This is the hand-turned lock that keeps a drone's tank and battery from lifting out; one design serves both.

It lies on a flat mounting face and turns on a 5 mm steel sleeve with an 8 mm flange. A wave washer, 0.7 mm high when pressed, sits under the flange. Distances from the pivot's axis:
- Tank: its flank is at 13 mm and has a groove 10 mm deep, which reaches 4.5 mm beyond the mounting face.
- Battery: its face is at 16 mm and has a pocket 7 mm deep and 36 mm wide, which reaches 6 mm beyond the mounting face.

A quarter turn must free either one completely. In transport the 10 kg battery can jump at 2 g, which puts 100 N on the tip of each of its two locks. Users wear wet gloves, and spray liquid gets everywhere. We need 12,000 a year, four to a drone.

The tank's groove sets the thickness: it offers 4.5 mm, so the lock is 4 mm. The nose reaches 21 mm from the pivot. That puts it 8 mm into the groove and 5 mm into the pocket, with 2 mm left before either floor. The body is 18 mm wide, so after a quarter turn it reaches only 9 mm sideways and clears both. The tail is 11 mm long and clears them too.

Leaving out the grip ribs, which run past the pivot hole and only help, the worst section is across that 5.3 mm hole. There 100 N at the tip, 21 mm out, gives 2.1 N m over 34 mm³, or at most roughly 62 MPa. PA6-GF30 carries that, even damp, and doesn't corrode.

Two upright ribs, 7 mm high and 12.6 mm apart, give gloved fingers something to twist. The outer faces draft from the flat underside, so a plain two-part injection mould makes it without slides.

The part in build123d (millimetres):

```python
"""Turn button. Its nose, along x, turns into the tank's groove or the battery's pocket."""

from math import radians, tan
from build123d import *

def tand(angle):
    return tan(radians(angle))


SIDES = (1, -1)
DRAFT = 1  # on moulded faces
BUTTON_NOSE, BUTTON_TAIL, BUTTON_W, BUTTON_T, BUTTON_GRIP = 21, 11, 18, 4, 7  # turn buttons lock the tank and the battery in


def outline(points, on=Plane.XY):
    """A closed outline through (x, y) or (x, y, corner radius)."""
    area = sum(a[0] * b[1] - b[0] * a[1] for a, b in zip(points, [*points[1:], points[0]]))
    with BuildSketch(on) as sketch:
        Polygon(*[p[:2] for p in (points if area > 0 else points[::-1])], align=None)
        for x, y, radius in (p for p in points if len(p) == 3):
            fillet(sketch.vertices().sort_by_distance((x, y, 0))[0], radius)
    return sketch.sketch


def rectangle(x0, x1, y0, y1, radius=0):
    return [(x, y, radius) if radius else (x, y) for x, y in ((x0, y0), (x1, y0), (x1, y1), (x0, y1))]


def pad(shape, z0, z1, draft=0, on=Plane.XY, mode=Mode.ADD):
    """Extrudes an outline (points or a flat sketch) from z0 to z1; it narrows on the way by the draft."""
    face = (on.offset(z0) * (outline(shape) if isinstance(shape, list) else shape)).faces()[0]
    direction = on.z_dir * (1 if z1 > z0 else -1)
    extrude(face if face.normal_at().dot(direction) > 0 else -face, abs(z1 - z0), taper=draft, mode=mode)


def rod(d, z0, z1, centres=((0, 0),), draft=0, on=Plane.XY, mode=Mode.ADD):
    """Round bosses or holes from z0 to z1, d across at z0."""
    height = abs(z1 - z0)
    with Locations(*[on.location * Pos(c[0], c[1], z0) * Rot(0 if z1 > z0 else 180, 0, 0) for c in centres]):
        if draft:
            Cone(d / 2, d / 2 - height * tand(draft), height, align=(Align.CENTER, Align.CENTER, Align.MIN), mode=mode)
        else:
            Cylinder(d / 2, height, align=(Align.CENTER, Align.CENTER, Align.MIN), mode=mode)


def bore(d, z0, z1, centres=((0, 0),), draft=0, on=Plane.XY):
    rod(d, z0, z1, centres, draft, on, Mode.SUBTRACT)


def slot(length, width, centre=(0, 0), angle=0):
    with BuildSketch() as sketch:
        with Locations(centre):
            SlotOverall(length, width, rotation=angle)
    return sketch.sketch


side_y = BUTTON_W / 2 - 0.2
with BuildPart() as button:
    pad(slot(BUTTON_NOSE + BUTTON_TAIL, BUTTON_W, ((BUTTON_NOSE - BUTTON_TAIL) / 2, 0)), 0, BUTTON_T, DRAFT)
    for side in SIDES:
        pad(rectangle(-3, 8, *sorted((side * (side_y - 2.5), side * side_y)), 1), BUTTON_T, BUTTON_T + BUTTON_GRIP, DRAFT)
    bore(5.3, 0, BUTTON_T)

result = button.part
```
